Job: fill the space on an 8 mm axle between the left bearing and the left wheel, and hold the axle in the car while that wheel is off.

From the car's centre plane, the bearing's outer face is at 49 mm and the wheel hub's end at 82 mm. The bearing is a 608; its inner ring is 12.5 mm across, and only that ring may be touched. Leave 0.2 mm of end play. The axle has a flat 3.5 mm from its axis, 8 mm long, centred at 72 mm. Parts of the frame come within 27 mm of the axis.

The axial load is at most the car's weight, 11 N, when it is held on its side. Quantity: one.

The length follows from the gap: 82 - 49 - 0.2 = 32.8 mm. As the load is only 11 N, I print it in PLA, standing upright with its nose on top, and ream the bore to 8.1 mm.

The last 2 mm toward the bearing is a nose 12 mm across. It can touch the inner ring but not the shield or the outer ring, which stand still.

A plain tube would slide off with the wheel and let the axle run out to the right. So this spacer is also a collar: an M3 set screw, 10 mm from the wheel's end, bears on the axle's flat. The screw runs in a 4 mm long brass insert. The body is 21 mm across, which leaves 6.5 mm of wall to hold the insert, and stays well clear of the frame.

The model, in CadQuery:

```python
"""Long spacer. Z runs from the wheel's end, 82 mm from the car's centre plane, inward to the nose at the bearing."""

from math import cos, radians, sin
import cadquery as cq

REAR_OUT = 100
REAR_HUB = 18
AXLE_BORE = 8.1
NOSE_D, NOSE_L, END_PLAY = 12, 2, 0.2  # noses bear on the inner rings only
SPACER_D = 21
SPACER_SCREW_AT = 10  # a set screw makes the long spacer a collar, which keeps the axle in while the left wheel is off
INSERT_D = 4
INSERT_L = 4
M3_CLEAR = 3.4
INSERT_SUNK = 0.3
LEAD_IN = 0.4
REAR_HOUSING_Y = (-39, 49)


def polar(r, angle):
    return r * cos(radians(angle)), r * sin(radians(angle))


def lathe_section(*points):
    """A half section of (radius, z) corners, ready to revolve about Z."""
    return cq.Workplane("XZ").polyline(points).close()


def axle_hole_section(length, bore=AXLE_BORE, lead=LEAD_IN):
    r = bore / 2
    return lathe_section((0, 0), (r + lead, 0), (r, lead), (r, length - lead), (r + lead, length), (0, length))


def hub_screw_plane(hub_d, z, turn=0):
    """Where the insert of a radial hub screw lies, looking outward."""
    return cq.Plane(origin=(*polar(hub_d / 2 - INSERT_SUNK, turn), z), xDir=(0, 0, 1), normal=(*polar(1, turn), 0))


def hub_screw_hole(hub_d, z, turn=0):
    """The seat of the insert, and the way for the screw down to the axle."""
    plane = hub_screw_plane(hub_d, z, turn)
    seat = cq.Workplane(plane).workplane(offset=1).circle(INSERT_D / 2).extrude(-(INSERT_L + 1.4))
    way = cq.Workplane(plane).workplane(offset=1).circle(M3_CLEAR / 2).extrude(-hub_d / 2)
    return seat.union(way)


LONG_SPACER_L = REAR_OUT - REAR_HUB - REAR_HOUSING_Y[1] - END_PLAY

spacer = (
    cq.Workplane("XY")
    .circle(SPACER_D / 2)
    .extrude(LONG_SPACER_L - NOSE_L)
    .faces(">Z")
    .workplane()
    .circle(NOSE_D / 2)
    .extrude(NOSE_L)
    .cut(axle_hole_section(LONG_SPACER_L).revolve(360, (0, 0, 0), (0, 1, 0)))
    .cut(hub_screw_hole(SPACER_D, SPACER_SCREW_AT))
)

result = spacer
```
